Inner frame of a hand-held dispenser, carrying its dose setting and counter. Datum: dosing axis, and the face that rests on the neck.

- Neck at 0, handle ceiling at 100.3 mm: two 2.2 × 8 mm tapping screws each, 9 mm behind the axis, 5.5 mm either side.
- 3 mm sliding rod, braked by a 3 × 1 mm O-ring under a 0.5 mm washer; 7 mm return spring seated at 3.5 mm.
- Setting screw: 9 mm journal at 50 to 53 mm, 10 mm journal at 71.5 to 75 mm.
- Its nut stops upward at 50 mm; the nut's 14 mm wide carrier stops downward at 34.1 mm. Forcing the screw with 0.5 N·m gives 500/(0.15 × (4.5 + 6.5)) = 300 N.
- Two pinions on a 2 mm pin, 10.5 mm behind the axis, fill 54.4 to 65.7 mm.
- Label strip in front: detents at 1.5, 7 and 12.5 mm.
- Room: 18.5 mm wide; a link slides 15.3 mm behind the axis.
- Knob's slot in the handle's back: 6 mm wide, 30.9 to 95.5 mm. Through it a ball-end key turns the M2.5 calibration screw, 10.5 mm behind the axis, its socket facing up at 34.7 mm when the largest dose is set.
- 4 to 40 °C; 10,000 yearly.

The screw and nut that set the dose are located here, so stiffness decides the material: PBT with 30% glass. It is moulded as an open ladder, two cheeks joined by three shelves, which pulls front to back. The bores step from 3.2 mm at the bottom to 10.2 mm at the top, so one core draws upward.

The worst load is the 300 N between nut and screw. It acts 9 mm in front of the cheeks, each 1.8 × 8 mm. Tension or compression gives 300/29 = 10 MPa and bending 300 × 9/38 = 70 MPa, together about 80 MPa, which this material carries. The middle shelf stops the nut upward, and a ledge on each cheek stops its carrier downward.

The brake's pocket is 4.7 mm wide and squeezes the 5 mm O-ring onto the rod. Two seats hold the pinions with 0.2 mm of end play. Notched rails in front give the label strip its three positions. Screw bosses 8 mm high stand at both ends of the cheeks.

CAD program (CadQuery, mm):

```python
"""Frame. The face that rests on the neck is at Z = 200.5, so heights here are 200.5 mm more than in the brief; +X points to the rear."""

import cadquery as cq

DRAFT = 0.55
PLAY = 0.2
STEP_MIN, STEP_MAX = 0.4, 5
SETTING = STEP_MAX - STEP_MIN
OVERRUN = 0.3  # of the nut past both ends of the scale
CEILING_Z = 300.8
SELECTOR_STEP = 5.5
CHEEK_X, CHEEK_W, CHEEK_IN, CHEEK_OUT = 9, 8, 7.2, 9
GUIDE, LOWER, UPPER = (200.5, 205), (250.5, 253.5), (272, 275.5)  # the three shelves
SHELF_R, SHELF_REAR = 8.3, 15.2
SCREEN_X, SCREEN_HALF, SCREEN = 14.3, 4.5, (243, 291.5)
BOSS_Y = 5.5
BOSS_H = 8
PILOT_D = 1.85
PILOT_L = 7
INDICATOR_X = -5.6
INDICATOR_HALF = 6.5
DETENT_Z = 213
NOTCH_Y = 7.33
ROD_D = 3
STOP_Z = 239.5
LEDGE_Z = STOP_Z - SETTING - OVERRUN
SPRING_Z = 204
SPINDLE_D = 10
THREAD_D = 9
DIAL_Z = LOWER[1] + 0.05
FINE_H = 5
DRUM_H = 3.4
GEAR_H = 1.3
CARRY_H = 0.9
DIAL_PITCH = GEAR_H + DRUM_H + CARRY_H + 0.05
TENS_Z = DIAL_Z + FINE_H + CARRY_H + 0.05
PINION_Z = TENS_Z + GEAR_H - 0.25
PINION_ROOM = (PINION_Z - DIAL_PITCH, PINION_Z + DIAL_PITCH + PLAY)
PINION_X = 10.5
PIN_D = 2
PIN_L = 24
FRAME_BORES = [(ROD_D + PLAY, GUIDE[0]), (4.7, SPRING_Z - 1.8), (7.2, SPRING_Z - 0.5), (THREAD_D + PLAY, LOWER[0]), (SPINDLE_D + PLAY, UPPER[0])]


def prism(plane, points, half, taper=0):
    """An outline drawn out to both sides of its plane."""
    return cq.Workplane(plane).polyline(points).close().extrude(half, both=True, taper=taper)


def block(x, y, z):
    """A box between limits; a single y stands for both sides."""
    y = y if isinstance(y, tuple) else (-y, y)
    return cq.Workplane("XY", origin=(x[0], y[0], z[0])).box(x[1] - x[0], y[1] - y[0], z[1] - z[0], centered=False)


def both(solid):
    """A feature and its twin on the other side."""
    return solid.union(solid.mirror("XZ"))


drilled = True

middle = cq.Plane.named("YZ", (CHEEK_X, 0, 0))
frame = cq.Workplane(middle)
for low, high in GUIDE, LOWER, UPPER:
    frame = frame.moveTo(0, (low + high) / 2).rect(2 * CHEEK_OUT, high - low)
frame = frame.extrude(18, both=True, taper=DRAFT)

# the shelves' plan, notched for the indicator
plan = (
    cq.Sketch()
    .circle(CHEEK_OUT + 0.1)
    .rect(20, 2 * INDICATOR_HALF + 0.3, mode="s")
    .circle(SHELF_R)
    .push([(INDICATOR_X + PLAY - 2, -INDICATOR_HALF), (INDICATOR_X + PLAY - 2, INDICATOR_HALF)])
    .rect(4, INDICATOR_HALF, mode="s")  # room for its arms to spring in
    .reset()
    .push([(SHELF_REAR / 2, 0)])
    .rect(SHELF_REAR, 20)
    .reset()
    .clean()
)
frame = frame.intersect(cq.Workplane("XY", origin=(0, 0, GUIDE[0])).placeSketch(plan).extrude(100))

# two rails with a notch for each range
rail_y, rail_z = INDICATOR_HALF + 1.85 / 2, (GUIDE[0] + DETENT_Z + 2) / 2
frame = frame.union(
    cq.Workplane(middle)
    .pushPoints([(-rail_y, rail_z), (rail_y, rail_z)])
    .rect(1.85, DETENT_Z + 2 - GUIDE[0])
    .extrude(-CHEEK_X - 7.1, taper=DRAFT)
)
frame = frame.cut(both(prism(cq.Plane.named("XY", (0, 0, DETENT_Z)), [(-7.2, 7.35), (-6, 8.35), (-7.2, 8.35)], 20)))
for i in range(3):
    z = DETENT_Z - i * SELECTOR_STEP
    notch = [(NOTCH_Y, z), (NOTCH_Y - 0.8, z + 0.8), (NOTCH_Y - 0.8, z - 0.8)]
    frame = frame.cut(both(prism(cq.Plane.named("YZ", (-7, 0, 0)), notch, 2.1)))

cheek = [(CHEEK_IN, GUIDE[0]), (CHEEK_OUT, GUIDE[0]), (CHEEK_OUT, CEILING_Z), (CHEEK_IN, CEILING_Z)]
frame = (
    frame.union(both(prism(middle, cheek, CHEEK_W / 2, DRAFT)))
    .union(both(block((CHEEK_X - 2, CHEEK_X + 2), (5.7, 7.5), (LEDGE_Z - 2.5, LEDGE_Z))))  # stop for the least dose
    .union(block((SCREEN_X, SHELF_REAR), SCREEN_HALF, SCREEN))  # closes the view through the knob's slot
    .cut(block((SCREEN_X, SHELF_REAR), 1.25, (SCREEN[0], LOWER[0])))  # lets a ball-end key reach the calibration screw
)
for z in (LOWER[1] - 1, PINION_ROOM[0]), (PINION_ROOM[1], UPPER[0] + 1):  # thrust seats of the pinions
    frame = frame.union(block((PINION_X - 2, SHELF_REAR), 1.9, z))

bosses = [(CHEEK_X, BOSS_Y), (CHEEK_X, -BOSS_Y)]
for low, pilot in (GUIDE[0], GUIDE[0]), (CEILING_Z - BOSS_H, CEILING_Z - PILOT_L):  # bosses for the neck's and the handle's screws
    frame = (
        frame.union(both(block((CHEEK_X - 2.5, CHEEK_X + 2.5), (BOSS_Y, 7.5), (low, low + BOSS_H))))
        .union(cq.Workplane("XY", origin=(0, 0, low)).pushPoints(bosses).circle(2.5).extrude(BOSS_H))
        .cut(cq.Workplane("XY", origin=(0, 0, pilot)).pushPoints(bosses).circle(PILOT_D / 2).extrude(PILOT_L))
    )

for d, z in FRAME_BORES:
    frame = frame.cut(cq.Workplane("XY", origin=(0, 0, z)).circle(d / 2).extrude(UPPER[1] - z))
if drilled:
    frame = frame.cut(cq.Workplane("XY", origin=(PINION_X, 0, UPPER[1])).circle(PIN_D / 2).extrude(-PIN_L - 2))

result = frame
```
